Two shafts meet end to end in the intake of a submersible pump, and this part joins them. Take the plane where they touch as zero.

Below it is the motor shaft: an involute spline with 17 teeth of module 0.7 and 20° pressure angle, 13.3 mm over the tips and 17 mm long. Above it is the pump shaft, a hexagon 12 mm across flats. A 4 × 20 mm spring pin at +9 mm must tie your part to the hexagon. A loose spacer tube, 14 mm inside and 18 mm outside, stands on your top face at +17 mm.

The pump shaft is lowered onto the spline with your part already pinned on. From +11 to +16 mm the intake narrows to a 32 mm bore, and all the water, 30 l/min with fine sand, passes between that bore and your part. Speed is 2,800 rpm, rated torque 1.85 N m, test torque 3.7 N m. Quantity: 20,000 a year.

One piece has to grip a hexagon at the top and a spline at the bottom. It is drilled and parted from stainless 304 bar, 20 mm across and 34 mm long, and then broached from each end.

The two broaches need somewhere to run out, so a groove 14.4 mm across and 3 mm wide lies in the middle. It is wider than the hexagon's 14.0 mm corners and gives the chips room. All the torque crosses the wall there: 16 × 3,700 × 20 / (π × (20⁴ − 14.4⁴)) = 3.2 MPa.

The hexagon bore is 12.12 mm across flats, which lets the shaft slide in. Both mouths are countersunk to 15 mm, so the lower one finds the 13.3 mm spline as the shaft comes down. The upper one still leaves a face for the spacer.

An outside of 20 mm leaves 490 mm² in the 32 mm bore, where 30 l/min flows at about 1 m/s. It is also the length of the pin, which therefore does not stick out.

CAD program (CadQuery, mm):

```python
"""Coupling."""

from math import cos, pi, radians
import cadquery as cq

HEX = 12
HEX_L = 17
COUPLING_D = 20
PIN_D = 4
PIN_Z = 9
SPLINE_BORE = 10.6
COUPLING_MOUTH = 15
SPLINES = 17
MODULE = 0.7
COUPLING_PLAY = 0.12
CHIP_ROOM_D = 14.4
CHIP_ROOM_W = 3


def spline(length, play=0):
    """The drive spline: 20 degree involute teeth, their flanks as arcs."""
    r = SPLINES * MODULE / 2
    (x0, y0), (x1, y1), (x2, y2) = [
        (r - 1.3 * MODULE, 0.85 * MODULE + play),
        (r, pi * MODULE / 4 - 0.02 + play),
        (r + MODULE + play, 0.32 * MODULE + play / 2),
    ]
    tooth = (
        cq.Workplane("XY")
        .moveTo(x0, -y0)
        .threePointArc((x1, -y1), (x2, -y2))
        .lineTo(x2, y2)
        .threePointArc((x1, y1), (x0, y0))
        .close()
        .extrude(length)
    )
    teeth = cq.Workplane("XY").circle(r - 1.25 * MODULE).extrude(length)
    for i in range(SPLINES):
        teeth = teeth.union(tooth.rotate((0, 0, 0), (0, 0, 1), i * 360 / SPLINES))
    return teeth


hexagon = (
    cq.Workplane("XY")
    .polygon(6, (HEX + COUPLING_PLAY) / cos(radians(30)))
    .extrude(HEX_L)
)
chip_room = cq.Workplane("XY").circle(CHIP_ROOM_D / 2).extrude(CHIP_ROOM_W / 2, both=True)
pin_hole = (
    cq.Workplane("XZ", origin=(0, 0, PIN_Z))
    .circle(PIN_D / 2)
    .extrude(COUPLING_D, both=True)
)

coupling = (
    cq.Workplane("XY")
    .circle(COUPLING_D / 2)
    .extrude(HEX_L, both=True)
    .edges("%CIRCLE")
    .chamfer(0.5)
    .cut(hexagon)
    .cut(spline(-HEX_L, COUPLING_PLAY))
)
for end in (">Z", "<Z"):
    coupling = (
        coupling.faces(end)
        .workplane(origin=(0, 0, 0))
        .cskHole(SPLINE_BORE, COUPLING_MOUTH, 90, depth=HEX_L)
    )
coupling = coupling.cut(chip_room)  # both broaches run out here
coupling = coupling.cut(pin_hole)

result = coupling
```
